The plastic canopy of a drone has to come off for service, with no screw heads showing on the outside. Four small brackets connect it to the deck. Design one that fits all four places; that makes 400 a year.

Origin on the deck's top face, at an M4 screw that comes up from below through a 4.5 mm hole and stands 6 mm above the face. y points to the canopy's side wall. The wall is 2 mm ASA. At deck level its inner face is 14.1 mm from the screw at the two front places and 14.3 mm at the two rear ones, and it leans in by 3° as it rises. It creases inward at about z 21 in front and z 24 at the rear. Along x it is straight for at least 40 mm.

The canopy weighs about 0.6 kg, so at full lift each bracket sees some 3 N, plus the rotors' wash. It gets wet.

With no screws allowed through the canopy, the bracket is bonded to its inner face and screwed down from below the deck. It then stays on the canopy when that comes off.

The bonding face is 30 mm long and 15 mm high, leans by the same 3° as the wall, and starts 14.1 mm from the screw. That leaves about 0.2 mm for adhesive at the rear, but next to nothing in front. The screw has 0.25 mm of play to each side in the deck's hole, so the front brackets are bonded 0.15 mm further in. 3 N on 450 mm² is next to nothing, so the area is there for rough handling. It stops well below the crease.

The foot is 10 mm high and reaches 6 mm behind the screw. It rises towards the wall, so the bonded face is backed by solid material. A 5 mm hole, 8 mm deep, takes an M4 heat-set insert, since a thread in plastic would wear with repeated service.

It is printed in PA12. The shape is symmetrical along x, so the same piece turned round fits the other side.

CAD program (FreeCAD, mm):

```python
"""Canopy bracket."""

import math
import FreeCAD as App
import Part
from FreeCAD import Vector

INSERT_L = {3: 5, 4: 6, 5: 7, 8: 8}  # plain heat-set inserts
SHEET = 2
ARM_Z = 302
BOX_H = 40
DECK_HI = ARM_Z + BOX_H / 2
DECK_TOP = DECK_HI + SHEET
EAR_X, EAR_Y = (-25, 225), 124  # canopy screws
CANOPY_ROWS = [(-345, 98, 370, 60, 389), (-285, 102, 370, 60, 389), (-205, 110, 367, 58, 389), (-115, 137, 352, 55, 366), (-75, 139, 351, 55, 363),
               (90, 139, 348, 55, 376), (240, 139, 346, 55, 387), (290, 137, 344, 54, 379)]
SHELL_WALL = 2
SHELL_DRAFT = 3


def tan(degrees):
    return math.tan(math.radians(degrees))


def between(rows, x):
    """The row at x, on curves that pass through all rows and never overshoot them."""
    rates = [[(v - u) / (b[0] - a[0]) for u, v in zip(a, b)] for a, b in zip(rows, rows[1:])]
    slopes = [rates[0], *([2 * p * q / (p + q) if p * q > 0 else 0 for p, q in zip(a, b)] for a, b in zip(rates, rates[1:])), rates[-1]]
    k = min(max(sum(row[0] <= x for row in rows) - 1, 0), len(rows) - 2)
    h = rows[k + 1][0] - rows[k][0]
    t = (x - rows[k][0]) / h
    return [(1 + 2 * t) * (1 - t) ** 2 * a + t * (1 - t) ** 2 * h * p + t * t * (3 - 2 * t) * b + t * t * (t - 1) * h * q for a, b, p, q in zip(rows[k], rows[k + 1], slopes[k], slopes[k + 1])]


BRACKET_H, BRACKET_L = 15, 30


def make_canopy_bracket():
    """Its origin is at the screw, and y points to the skirt."""
    _, wide, crease, _, _ = between(CANOPY_ROWS, sum(EAR_X) / 2)
    reach = wide - SHELL_WALL - 0.15 + (crease - DECK_TOP) * tan(SHELL_DRAFT) - EAR_Y
    points = [(-6, 0), (reach, 0), (reach - BRACKET_H * tan(SHELL_DRAFT), BRACKET_H), (reach - 5, BRACKET_H), (5, 10), (-6, 10)]
    profile = Part.makePolygon([Vector(-BRACKET_L / 2, y, z) for y, z in points + points[:1]])
    bracket = Part.Face(profile).extrude(Vector(BRACKET_L, 0, 0))
    corner = [e for e in bracket.Edges if e.CenterOfMass.distanceToPoint(Vector(0, -6, 10)) < 0.01]
    bracket = bracket.makeFillet(2, corner)
    return bracket.cut(Part.makeCylinder(5 / 2, INSERT_L[4] + 2))


result = make_canopy_bracket()
Part.show(result)
```
